A forged aluminium suspension arm swings on rubber bushes, and each bush needs an outer shell that is pressed into the arm's eye. The eye has a 30 mm bore, is 33 mm wide and about 40 mm across its end face. Rubber is cured between the shell and a 17 mm steel sleeve in the middle, and it needs at least 4.5 mm of thickness. A hard stop brings about 3 kN across the bush and up to 4 kN along it, pushing the arm's end face toward its bracket; a rubber buffer on that side has to be backed by metal. The shell must stay put for the life of the car. Yearly need: 80,000, two per assembly.

The shell has to grip the eye, carry the rubber and back the end buffer. It is turned from C10C steel tube, which lets the press fit and the rim be cut together.

The outside is 30.09 mm for the 30 mm bore, so it goes in with 0.09 mm of interference. The first 1.5 mm is turned down toward its end as a lead-in, otherwise the shell would shave the aluminium. The wall is 1.5 mm, leaving a 27 mm bore and 5 mm of rubber round the sleeve.

At the other end a rim, 38 mm across and 1.5 mm thick, lies on the eye's face. It stops the shell at its depth when pressed, and it takes the push from the buffer straight into the arm, so that load doesn't rest on the press fit.

The model, in CadQuery:

```python
"""Bush shell."""

import cadquery as cq

PRESS = 0.09
SMALL = {"width": 33, "bore": 30}
SHELL_T = 1.5

bush = SMALL

r, bore, rim, end = (bush["bore"] + PRESS) / 2, bush["bore"] / 2 - SHELL_T, bush["bore"] / 2 + 4, bush["width"] / 2

result = (
    cq.Workplane("XZ")
    .polyline([(bore, -end), (r - 0.5, -end), (r, 1.5 - end), (r, end), (rim, end), (rim, end + SHELL_T), (bore, end + SHELL_T)])
    .close()
    .revolve(360, (0, 0, 0), (0, 1, 0))
)
```
